When a drone's arms are folded for the road, each is held by a clip on its neighbour's joint. Please design that clip.

It swings on a vertical M4 bolt between two lugs 40.6 mm apart. The bolt's axis is the datum. The folded arm is a horizontal 30 mm carbon tube; its centre comes 65 mm from the bolt and it crosses the clip 9 degrees off square. It is pushed in and pulled out by hand. Braking at 1 g puts 12 N on the clip, and the tube must stay in.

For flight the clip swings back and lies along its own arm, beside a lock sleeve whose surface is 5 mm from the bolt's axis and begins 12 mm along from it. It should stay where it is put. Expect mud, chemicals and thousands of snaps at -10 to 40 °C. Six go on each machine, so 9,000 a year.

Lips that snap over a tube thousands of times need toughness, so the plastic has no glass in it. They must also stay stiff when wet and warm, so it is black, UV-stabilised acetal. The jaw is 30.5 mm across and its mouth 26.5 mm. Each lip, 4.4 mm thick, gives 1.75 mm as the 30 mm tube passes. As a curved beam, each lip takes about 11 N per mm for each GPa of the plastic's modulus. The pair then holds 1.2 times that figure in newtons on a clean tube (friction 0.2) and 0.8 times on a greasy one (0.05). Dry PA6, at 3 GPa, would hold about 40 N, but outdoors it takes up water and drops to about 1 GPa, and to 0.6 GPa at 40 °C. That would leave 13 N, then 8 N, and only 5 N with grease, so in PA6 the clip would miss the 12 N. Acetal takes up little water: at 2 GPa it holds about 18 N at 40 °C on a greasy tube. At -10 °C, near 3.3 GPa, a clean tube takes about 44 N to pull out, which a hand still manages. These are estimates, and it needs a test. Strong acids and bleach attack acetal, as they do PA6, so splashes are rinsed off. It shrinks by about 2% in the mould, which is cut to suit.

The jaw's bore flares from its middle by 9 degrees to both sides, so the tube lies in it at its true angle. The clip is 9 mm thick: half of that just clears the lock sleeve when it is stowed.

Its eye is 40.6 mm tall and fills the gap between the lugs, so the bolt can pinch it and friction holds the clip in place. From there the arm narrows to a 22 mm waist. Pockets from both faces leave a thin web and ribs, which cool evenly. The pockets' walls have 1 degree of draft, which is 0.06 mm over their 3.2 mm depth; straight walls would drag in the mould. It is moulded flat, with a slide from each end for the bolt's hole.

The part in FreeCAD (millimetres):

```python
"""Stowage clip. Swings out from beside the lock, and the neighbour's folded tube snaps into its jaws; its pin is Z."""

import math
import FreeCAD as App
import Part
from FreeCAD import Vector

DRAFT = 1
CLIP_HOLE = 4.1
CLIP_T = 9
CLIP_H = 40
CLIP_REACH = 65
CLIP_JAW = 30.5
CLIP_MOUTH = 26.5
CLIP_LIP = 4.4  # stiff enough in acetal, but not in damp PA6
CLIP_WAIST, CLIP_SKEW = 22, 9  # the folded tube crosses the jaw so far off square


def tan(degrees):
    return math.tan(math.radians(degrees))


def polygon(edge):
    """The face between an edge and its mirror image across X."""
    points = [Vector(x, -y, 0) for x, y in edge] + [Vector(x, y, 0) for x, y in reversed(edge)]
    return Part.Face(Part.makePolygon(points + points[:1]))


def drafted(face, depth):
    """Extrudes a face along Z, narrowing by the draft."""
    start = face.OuterWire
    end = start.makeOffset2D(-abs(depth) * tan(DRAFT), 2).Wires[0]
    return Part.makeLoft([start, end.translated(Vector(0, 0, depth))], True, True)


def double_cone(r_mid, r_face):
    """A round about the jaw's axis, r_mid at the parting and r_face at both faces."""
    upper = Part.makeCone(r_mid, r_face, CLIP_T / 2, Vector(CLIP_REACH, 0, 0))
    lower = Part.makeCone(r_face, r_mid, CLIP_T / 2, Vector(CLIP_REACH, 0, -CLIP_T / 2))
    return [upper, lower]


def clip_pins():
    """The two drafted halves of the clip's eye."""
    depth = CLIP_H / 2 + 0.3
    r = (CLIP_HOLE + 0.1) / 2
    wide = r + depth * tan(0.55)
    return [Part.makeCone(r, wide, depth), Part.makeCone(wide, r, depth, Vector(0, 0, -depth))]


half, inner, outer, lip = CLIP_H / 2, CLIP_JAW / 2, CLIP_JAW / 2 + CLIP_LIP, CLIP_MOUTH / 2
throat = (CLIP_REACH + math.sqrt(inner**2 - lip**2), lip)
waist = CLIP_WAIST / 2
edge = [(0, half - 1), (8, half - 1), (24, waist), (CLIP_REACH - 8, waist), (CLIP_REACH, outer - 1.5), (CLIP_REACH + 8, outer - 1.5), (CLIP_REACH + 22, half), (CLIP_REACH + 23, half - 2.5), throat, (throat[0] - 3, lip - 2)]
fall = CLIP_T / 2 * tan(DRAFT)

# the clip lies flat in XY until its barrel is added
upper, lower = double_cone(outer, outer - fall)
jaw = upper.fuse(lower).removeSplitter()
jaw = jaw.cut(Part.makeBox(half, 2 * half, 2 * CLIP_T, Vector(throat[0], -half, -CLIP_T)))
side = polygon(edge)
body = drafted(side, CLIP_T / 2).fuse(drafted(side, -CLIP_T / 2)).removeSplitter()
clip = jaw.fuse(body).removeSplitter()
clip = clip.cut(double_cone(inner, inner + CLIP_T / 2 * tan(CLIP_SKEW))).removeSplitter()

rim = polygon([(0, half - 3), (7.5, half - 3), (23.5, waist - 2), (CLIP_REACH, waist - 2)])
disc = Part.Face(Part.Wire(Part.makeCircle(outer - 0.1, Vector(CLIP_REACH, 0, 0))))
rim = rim.cut(disc).Faces[0]
pockets = []
for column in (-1, 0, 1):
    for row in (-2, -1, 0, 1, 2):
        corner = Vector(28.5 + 15.5 * column - 13.5 / 2, 7.3 * row - 5.3 / 2, 0)
        pockets += Part.makePlane(13.5, 5.3, corner).common(rim).Faces
cutters = []
for s in (1, -1):
    # from each face in to the web, narrowing by the draft
    for pocket in pockets:
        cutters.append(drafted(pocket.translated(Vector(0, 0, s * CLIP_T / 2)), s * (1.3 - CLIP_T / 2)))
clip = clip.cut(cutters).removeSplitter()

clip = clip.rotated(Vector(0, 0, 0), Vector(1, 0, 0), 90)
clip = clip.fuse(Part.makeCylinder(5, CLIP_H + 0.6, Vector(0, 0, -CLIP_H / 2 - 0.3))).removeSplitter()
clip = clip.cut(clip_pins()).removeSplitter()

result = clip
Part.show(result)
```
